This part closes the battery bay in the back of a toy robot, and a child must not open it without a tool; 100,000 are needed a year. Measured from the middle of the bay's lower edge on the flat outer face, the opening is 55 mm wide and 16.5 high at its floor and nearly 0.2 larger all round at the face, a plug well joins it on one side (15.5 to 27.2 out, up to 25.8 high), two slots 12.5 wide run behind a 1.6 mm lip at 13 to either side of the lower edge, and two screw posts stand at 24.5 to either side, 29.5 up, for 2.6 mm screws with a 1.9 mm waist that must stay with the part. The flat face is 61 wide, a loudspeaker grille of 10.5 mm radius centred 35 up must stay open, and the 20 g cell, whose top lies 1.7 below the face, is to be held through a 2.5 mm foam pad.

The cover must close the bay and the plug well, leave the grille free and keep its screws. I make it an ABS moulding: a 1.6 mm plate, 59 mm wide, with two ears that reach up to the screws on either side of the grille. One ear also covers the plug well.

Two toes, 12 mm wide, hook 1.5 mm behind the lip, so two screws are enough. The plate stops at the bay's lower edge and the toes stick out past it. The mould's cavity can therefore reach down to them, and no slide is needed.

The screw holes are 2.3 mm: the 2.6 mm thread is driven through once, and the waist then turns freely. A rim 1.5 mm deep and 1.2 thick drops into the opening and locates the plate. The flat inside squeezes the foam pad by 0.8 mm, which keeps the cell from rattling.

The part in FreeCAD (millimetres):

```python
"""Cell cover. The middle of the bay's lower edge lies at (0, 221.5, 0); y is up, and z points out of the flat face."""

import math
import FreeCAD as App
import Part
from FreeCAD import Vector

WALL = 1.6
BAY = (27.5, 221.5, 238)  # for a 14500 cell with its protection board
COVER_SCREWS, PLUG_WELL = [(-24.5, 251), (24.5, 251)], (15.5, 247.3)  # the well's inner and upper edge
COVER_TOES, TOE_W, TOE_REACH = (-13, 13), 12, 1.5  # a cell cover hooks under its housing at the edge that has no screw
CAPTIVE_HOLE = 2.3


def other_side(corners):
    return [(-c[0], *c[1:]) for c in reversed(corners)]


def symmetric(corners):
    """A whole outline from its right half."""
    return [*corners, *other_side([c for c in corners if c[0]])]


def outline(corners):
    """A closed wire of lines and corner arcs."""
    points = [Vector(c[0], c[1], 0) for c in corners]
    bends = []
    for before, p, after, corner in zip(points[-1:] + points, points, points[1:] + points[:1], corners):
        if len(corner) > 2:
            a, b = (p - before).normalize(), (after - p).normalize()
            r, half = corner[2], a.getAngle(b) / 2
            reach = r * math.tan(half)
            middle = p + (b - a).normalize() * (r * (1 / math.cos(half) - 1))
            bends.append((p - a * reach, middle, p + b * reach))
        else:
            bends.append((p,))
    edges = []
    for bend, following in zip(bends, bends[1:] + bends[:1]):
        if len(bend) > 1:
            edges.append(Part.Arc(*bend).toShape())
        edges.append(Part.LineSegment(bend[-1], following[0]).toShape())
    return Part.Wire(edges)


def toes(places, edge):
    """Hooks under a cover's edge at y = edge; the cover lies on z = 0."""
    hook = [(edge, 0.5), (edge, -WALL - 0.1), (edge - TOE_REACH, -WALL - 0.1), (edge - TOE_REACH, -WALL - 1.5, 0.6), (edge + 1.5, -WALL - 1.5, 0.8), (edge + 1.55, 0.5)]
    return [along_x(hook, TOE_W / 2).translated(Vector(x, 0, 0)) for x in places]


def along_x(corners, half_width):
    """An outline (y, z) drawn across the pull."""
    face = Part.Face(outline(corners))
    face.Placement = App.Placement(Vector(-half_width, 0, 0), App.Rotation(Vector(1, 1, 1), 120))
    return face.extrude(Vector(2 * half_width, 0, 0))


def cover(corners, screws, bay, toe_places):
    """A plate over a bay (half width, lower and upper edge), hooked at its lower edge and screwed at the other."""
    wide, low, high = bay
    plate = Part.Face(outline(corners)).extrude(Vector(0, 0, WALL))
    for x, y in screws:
        plate = plate.cut(Part.makeCylinder(CAPTIVE_HOLE / 2, WALL, Vector(x, y, 0)))

    # the rim that locates it in the bay
    outer = outline(symmetric([(wide, low, 2.2), (wide, high, 2.2)]))
    inner = outline(symmetric([(wide - 1.2, low + 1.2, 1), (wide - 1.2, high - 1.2, 1)]))
    down = Vector(0, 0, -1.5)
    rim = Part.Face(outer).extrude(down).cut(Part.Face(inner).extrude(down))

    return plate.multiFuse([rim, *toes(toe_places, low)]).removeSplitter()


(_, y), (wide, low, high) = COVER_SCREWS[1], BAY

result = cover(symmetric([(wide + 2, low, 1), (wide + 2, y + 4, 3), (PLUG_WELL[0] - 2, y + 4, 3), (PLUG_WELL[0] - 2, high + 2, 2)]), COVER_SCREWS, BAY, COVER_TOES)
Part.show(result)
```
